Each front wheel of a rice transplanter has a 50 mm steel hub and four 25 mm tube spokes, 90° apart, whose axes lie in one plane. The part wanted here ties hub and spokes together on the outer side, and so stiffens the wheel against side loads. Measured outward from the spokes' plane, the spokes' surface is at 12.5 mm, and an 8 mm cross-pin hole through the hub is centred at 24 mm and must stay open. The tyre has a radius of 325 mm and can take 1.25 kN sideways at the ground. The wheel runs in mud and water; 400 of these parts are needed a year.

A side load at the ground bends the spokes most where they leave the hub, at 25 mm radius. A disc of 85 mm radius, welded to hub and spokes, moves that point outward. The lever falls from 300 to 240 mm, and the moment from 375 to 300 N m, a fifth less.

The disc lies flat on the spokes at 12.5 mm. The pin hole's edge is at 20 mm, so 4 mm plate leaves 3.5 mm for the weld round the hub. Thicker plate would crowd it.

It is laser-cut from S235, which welds well, and needs no forming. The 50.4 mm bore slips over the hub and centres the disc for welding. Four 12 mm holes lie on a 110 mm circle; turned 45° from the spokes, they stay clear of the spoke welds.

CAD program (CadQuery, mm):

```python
"""Front wheel disc. z points outward from the face that lies on the spokes, 12.5 mm from their plane; the spokes run at 45° to x and y."""

import cadquery as cq


result = (
    cq.Workplane("XY")
    .circle(85)
    .circle(50.4 / 2)
    .extrude(4)
    .polarArray(110 / 2, 0, 360, 4)
    .circle(12 / 2)
    .cutThruAll()
)
```
